We need the white front half of a reception robot's torso, 120 a year. A like half closes the back, and they meet at the middle plane.

Heights are above the floor. The outside shape is settled: 482 mm wide at 410 mm, 296 at the waist (650) and 328 at the chest (900), with half-depths of 241, 139 and 138 mm. Below, the apron ends at 401.4 mm. Above, a shoulder cover laps over the torso from 1,050 mm.

The frame offers three M4 threaded bosses behind the skin: at 414 mm, 72 degrees to each side of the front, and at 1,041 mm in the middle. Their screws have flat heads 10 mm across. Two steel cheeks for the screen come forward through the chest between 937 and 1,009 mm. With their nuts they reach 78 mm from the middle. An ultrasonic sensor at 858 mm and four cables at 905 mm also need a way out. A black panel closes the chest from behind. Tabs of 40 x 14 x 3 mm lie behind both side seams, bonded to this half at 560 and 900 mm and to the back half at 730 and 1,000 mm. Visitors may push with 20 N.

A shell 657 mm tall at 120 a year doesn't pay for an injection mould. It is vacuum formed in ABS, 3 mm thick, then routed, drilled and painted. It ends 0.3 mm short of the middle plane, so it comes straight forward off the tool, and the two halves leave a 0.6 mm seam. Between the screws the tabs keep its edges in line: whichever edge is pushed in bears on the other half.

The lower edge lies at 402.6 mm, an open 1.2 mm joint above the apron. The upper edge at 1,060 mm runs 10 mm up under the shoulder cover.

One V-shaped opening serves cheeks, sensor and cables. It is 208 mm wide and about 350 mm high, narrowing to a point near 670 mm. It passes the cheeks with about 24 mm to spare at each side. A 38 mm band remains above it, with the top screw in its middle.

Formed shells vary, so the three screw holes are 6.5 mm, which gives M4 screws 1.25 mm of play all round. With all the play to one side, the 10 mm heads still cover the holes' edge by 0.5 mm.

The model, in build123d:

```python
"""Torso front."""

import functools
import math
from build123d import *

FIGURE = [  # white skin: height, half width, half depth, fullness (2 is an ellipse)
    (90, 299, 299, 2), (180, 292, 292, 2), (250, 287, 287, 2), (330, 273, 273, 2), (410, 241, 241, 2), (490, 197, 197, 2), (570, 163, 160, 2),
    (650, 148, 139, 2), (730, 152, 133, 2.1), (810, 161, 136, 2.25), (900, 164, 138, 2.4), (980, 163, 134, 2.4), (1090, 159, 120, 2.4),
]
WALL = 3
SEAM = 1.2  # open joint between this half's foot, the skirt, and the apron below
SEAM_Z = 402
SPLIT = 0.3  # each half of the torso ends this far from the middle
TORSO_TOP = 1060
V_TIP, V_SLOPE, V_HALF, V_TOP, V_ROUND = 666, 0.39, 104, 1022, 2.2  # the opening on the chest
SHELL_HOLE = 6.5
SKIRT_LUGS = (-72, 72)
SKIRT_LUG_Z = 414
APRON_LUG_Z = 380
DECK_LUG_Z = 225
CHEST_LUG_Z = 1041
CUT = Mode.SUBTRACT


def polar(r, angle):
    """A point at an angle from the front, toward the left."""
    return r * math.sin(math.radians(angle)), -r * math.cos(math.radians(angle))


def holes(places, d, reach):
    """Round holes along z at these places, `reach` to either side of them."""
    with Locations(*places):
        Cylinder(d / 2, 2 * reach, mode=CUT)


def oval(a, b, n, angle):
    x, y = polar(1, angle)
    return Vector(x, y) * (abs(x / a) ** n + abs(y / b) ** n) ** (-1 / n)


@functools.cache
def figure():
    return Edge.make_spline([row[1:] for row in FIGURE], parameters=[row[0] for row in FIGURE]).geom_adaptor()


def skin(z, angle, out=0):
    """The point at that height and angle which lies `out` from the white skin."""
    def on(height, turn):
        return oval(*figure().Value(height).Coord(), turn) + Vector(0, 0, height)

    normal = (on(z, angle + 0.1) - on(z, angle - 0.1)).cross(on(z + 1, angle) - on(z - 1, angle)).normalized()
    level = Vector(normal.X, normal.Y)
    return on(z, angle) + level * (out / level.length**2)


def arch(z, out):
    """The front of the figure at one height, from side to side, grown by `out`."""
    low, high = 0, 90
    for _ in range(24):
        low, high = ((low + high) / 2, high) if skin(z, (low + high) / 2, out).Y < -SPLIT else (low, (low + high) / 2)
    return Edge.make_spline([skin(z, low * k / 8, out) for k in range(-8, 9)], parameters=list(range(17)))


@functools.cache
def mantle(out, z0, z1, wall=None):
    """The front of the figure between two heights, grown by `out`: a shell of that wall, or solid back to its chord."""
    rings, steps = [], round((z1 - z0) / 45) + 2
    for k in range(steps + 1):
        z = z0 + (z1 - z0) * k / steps
        outer = arch(z, out)
        if wall:
            inner = arch(z, out - wall)
            rings.append(Wire([outer, Edge.make_line(outer @ 1, inner @ 1), inner, Edge.make_line(inner @ 0, outer @ 0)]))
        else:
            rings.append(Wire([outer, Edge.make_line(outer @ 1, outer @ 0)]))
    return Solid.make_loft(rings)


def v_outline():
    knee = V_TIP + V_HALF / V_SLOPE
    with BuildSketch() as flat:
        Polygon((0, V_TIP), (V_HALF, knee), (V_HALF, V_TOP), (-V_HALF, V_TOP), (-V_HALF, knee), align=None)
        fillet(flat.vertices().group_by(Axis.Y)[1], 150)
        fillet(flat.vertices().group_by(Axis.Y)[-1], 20)
        fillet(flat.vertices().group_by(Axis.Y)[0], V_ROUND)
    return flat.sketch


def on_skin(z, angle, out=0):
    """A place on the skin, with its z pointing out and its x level."""
    across = skin(z, angle + 1, out) - skin(z, angle - 1, out)
    return Location(Plane(skin(z, angle, out), across, across.cross(skin(z + 1, angle, out) - skin(z - 1, angle, out))))


SKIRT_SEAT, APRON_SEAT, DECK_SEAT, CHEST_SEAT = (on_skin(z, 0) for z in (SKIRT_LUG_Z, APRON_LUG_Z, DECK_LUG_Z, CHEST_LUG_Z))  # on the skin, under the screws' heads; only the skirt's and the chest's are used here
TORSO_HOLES = [*[Rot(0, 0, a) * SKIRT_SEAT for a in SKIRT_LUGS], CHEST_SEAT]

with BuildPart() as half:
    add(mantle(0, SEAM_Z + SEAM / 2, TORSO_TOP, WALL))
    extrude(Plane.XZ * v_outline(), 300, mode=CUT)
    holes(TORSO_HOLES, SHELL_HOLE, 2 * WALL)

result = half.part
```
